- Spans two columns and carries the rails of an engraving carriage.
- Datum: lower rail axis at mid-span; x forward, z up.
- Rails: two, 20 dia, at z 0 and 90, with M5 threads facing forward at mid-span, ±180 and ±360.
- Columns: inner faces 802 apart. Each offers M8 screws at x 36, z 0 and 90; a 5 mm dowel hole at z 30 and a 6 mm diamond-pin head at z 60, same x.
- A 1.2 mm sheet cover wraps front, top and bottom, screwed from below at ±130 and ±380.
- Room, cover included: x 21 to 52, z -36 to 123. Further back the carriage leaves only 14 mm slots at rail height, and its ball bushings, round the rails, open forward by only 60°.
- Loads: carriage 115 N; cutter 40 N fore and aft, 109 mm below the datum. Bending at mid-span below 0.1 mm.
- 150 a year.

A constant section 802 mm long with ribs, walls and screw lands is what an extrusion gives, and 150 beams a year share one die. I choose 6063.

The hollow body is 23.8 x 148.6 mm with 3 mm walls. Counting only front and rear walls, 40 N at mid-span bends it 40 x 802³ / (48 x 69,000 x 96,000) = 0.065 mm. The cutter works 154 mm below the body's middle, so it twists the beam too. With the outer walls as a closed tube of 335,000 mm⁴, that is 40 x 154 x 802 / (4 x 26,000 x 335,000) = 0.00014 rad. It adds 0.006 mm at the lower rail, 0.071 mm in all and below 0.1, and 0.022 mm at the cutter.

Two ribs, 9 mm thick, reach back through the carriage's slots with 2.5 mm to spare each side, but only 0.6 mm at the tips, where the bushings' openings narrow. Their tips get milled round seats, so the rails' line doesn't depend on the die. Webs 12 mm thick run inside the body, level with each rib and at both pin heights: they back up the long M5 rail screws and hold the M8 threads and pins at the ends. The floor is 12 mm too, for the cover's M4 threads. Rail screws are countersunk 0.2 mm below the front, so the cover lies flat.

CAD program (CadQuery, mm):

```python
"""Beam. The datum, the lower rail's axis at mid-span, lies at x -18, z 425 here."""

import math
import cadquery as cq

PITCH = {2.5: 0.45, 3: 0.5, 4: 0.7, 5: 0.8, 6: 1, 8: 1.25}
CLEAR = {2.5: 2.9, 3: 3.4, 4: 4.5, 5: 5.5, 6: 6.6, 8: 9}
SUNK_HEAD, SINK = 2.24, 0.2  # head of an ISO 10642 screw in diameters, and its depth below the face
PRESS = 0.02
SLIP = 0.03
RAIL_Y = 401
DOWEL, DIAMOND = (5, 12), (6, 7.8)  # diameter and length of a dowel, and of a diamond pin's head
BEAM_X = (6, 29.8)
BEAM_Z = (394, 545)
COVER_T = 1.2
COVER_R = 4
BEAM_PORT_X, BEAM_DOWEL_ZS, BEAM_WALL = 18, (455, 485), 3
COVER_SCREW_YS = (-380, -130, 130, 380)
X_RAIL_X = -18
X_RAIL_ZS = (425, 515)
X_RAIL_D = 20
X_RAIL_SCREW_YS = (-360, -180, 0, 180, 360)
RAIL_RIB = 9
RAIL_RIB_X = -9


def middle(span):
    return (span[0] + span[1]) / 2


def bar(xs, zs):
    """A bar of the beam's length between two pairs of limits."""
    return cq.Workplane("XY", origin=(middle(xs), 0, middle(zs))).box(xs[1] - xs[0], 2 * RAIL_Y, zs[1] - zs[0])


def blind(z, d, depth, pilot=0, further=0, lead=0):
    """A hole that ends in the drill's point; a tapped one has its pilot drilled further."""
    mouth = [(d / 2 + lead, 0), (d / 2, -lead)] if lead else [(d / 2, 0)]
    step = [(pilot / 2, -depth), (pilot / 2, -depth - further)] if pilot else []
    tip = -depth - further - (pilot or d) / 2 / math.tan(math.radians(70))
    return (
        cq.Workplane("XY", origin=(BEAM_PORT_X, RAIL_Y, z))
        .polyline([(0, 0), *mouth, (d / 2, -depth), *step, (0, tip)])
        .close()
        .revolve(360, (0, 0, 0), (0, 1, 0))
    )


def tapped(z, d, depth):
    return blind(z, d, depth, round(d - PITCH[d], 2), 2 * PITCH[d])


def dowel_hole(z, tight=-SLIP, d=DOWEL[0]):
    return blind(z, d - tight, DOWEL[1] / 2 + 2, lead=0.3)


def beam_extrusion():
    """It lies under the cover."""
    zs = (BEAM_Z[0] + COVER_T, BEAM_Z[1] - COVER_T)
    webs = [(zs[0], zs[0] + 12)] + [(z - 6, z + 6) for z in sorted(X_RAIL_ZS + BEAM_DOWEL_ZS)] + [(zs[1] - BEAM_WALL, zs[1])]
    profile = bar(BEAM_X, zs).edges("|Y and >X").fillet(COVER_R + 0.5)
    for below, above in zip(webs, webs[1:]):
        pocket = bar((BEAM_X[0] + BEAM_WALL, BEAM_X[1] - BEAM_WALL), (below[1], above[0]))
        profile = profile.cut(pocket.edges("|Y").fillet(2))
    for z in X_RAIL_ZS:
        profile = profile.union(bar((RAIL_RIB_X, BEAM_X[0]), (z - RAIL_RIB / 2, z + RAIL_RIB / 2)))
    return profile


beam = beam_extrusion()

# seats of the rails
for z in X_RAIL_ZS:
    beam = beam.cut(cq.Workplane("XZ", origin=(X_RAIL_X, RAIL_Y, z)).circle(X_RAIL_D / 2).extrude(2 * RAIL_Y))

beam = (
    beam.copyWorkplane(cq.Workplane("YZ", origin=(BEAM_X[1], 0, 0)))
    .pushPoints([(y, z) for z in X_RAIL_ZS for y in X_RAIL_SCREW_YS])
    .cskHole(CLEAR[5], SUNK_HEAD * 5 + 2 * SINK, 90)
)

end_holes = [tapped(z, 8, 22) for z in X_RAIL_ZS]
for z, tight, d in zip(BEAM_DOWEL_ZS, (PRESS, -SLIP), (DOWEL[0], DIAMOND[0])):
    end_holes.append(dowel_hole(z, tight, d))
for hole in end_holes:
    beam = beam.cut(hole).cut(hole.mirror("XZ"))

result = (
    beam.copyWorkplane(cq.Workplane("XY", origin=(0, 0, BEAM_Z[0] + COVER_T)))
    .pushPoints([(BEAM_PORT_X, y) for y in COVER_SCREW_YS])
    .circle(4 / 2)
    .cutBlind(13)
)
```
